Two M4 screws hold a removable wing panel by a flat wooden tongue, 3 mm thick and 45 mm wide. They come from above, 12 mm from the tongue's end and 12 mm either side of its centre line, into lock nuts under the tongue. The nuts are 7 mm across flats, with a 3.2 mm hexagon and a 1.8 mm collar below it, and nobody can reach them with a spanner. This part must stop them turning against 1 N m. The tongue slides through an opening 45.6 mm wide that leaves 5.3 mm below it. Dry, inside the wing root; four are needed a year.

The nuts bear on the tongue itself, so this part only has to resist turning. A plate with two hexagonal pockets, glued under the tongue, does that. It is 3 mm plywood cut by laser, which makes sharp-cornered pockets at no extra cost.

The pockets are 7.1 mm across flats, so the nuts drop in with 0.1 mm of play. The pockets are open below, and a screw entering from above would push a loose nut out, so the nuts are glued in by their flats with epoxy, which is kept off the threads and the locking collars. At 3 mm the plate holds nearly the whole hexagon and stays clear of the opening's lower edge. At 1 N m each of six half flats presses with about 165 N, 1 mm off its middle, on 6 mm². That is 27 MPa, which is high for plywood, so the pockets are to be tested.

The plate is 24 mm long, which centres the screws, and as wide as the tongue. About 7 mm of wood remains between a pocket and the side. The corners are cut off by 4 mm, so that they do not catch when the tongue enters.

The model, in FreeCAD:

```python
"""Nut keeper."""

import math

import FreeCAD as App
import Part
from FreeCAD import Vector

PLY = 3
GLUE = 0.1  # play of a glued slot or hole
TONGUE_Y = -148
TONGUE_W = 45
TONGUE_END = 138
LOCK_X = 150
LOCK_YS = (TONGUE_Y + 12, TONGUE_Y - 12)


def sheet(points, thickness):
    points = [Vector(x, y, -thickness / 2) for x, y in points]
    face = Part.Face(Part.makePolygon(points + points[:1]))
    return face.extrude(Vector(0, 0, thickness))


x = LOCK_X - TONGUE_END
y = TONGUE_W / 2
c = 4  # corner chamfer
keeper = sheet(
    [
        (x, y - c),
        (x - c, y),
        (c - x, y),
        (-x, y - c),
        (-x, c - y),
        (c - x, -y),
        (x - c, -y),
        (x, c - y),
    ],
    PLY,
)

pockets = []
radius = (3.5 + GLUE / 2) / math.cos(math.pi / 6)
for lock_y in LOCK_YS:  # pockets for ISO 10511 M4
    corners = [
        (
            radius * math.cos(i * math.pi / 3),
            lock_y - TONGUE_Y + radius * math.sin(i * math.pi / 3),
        )
        for i in range(6)
    ]
    pockets.append(sheet(corners, PLY))

result = keeper.cut(pockets)
Part.show(result)
```
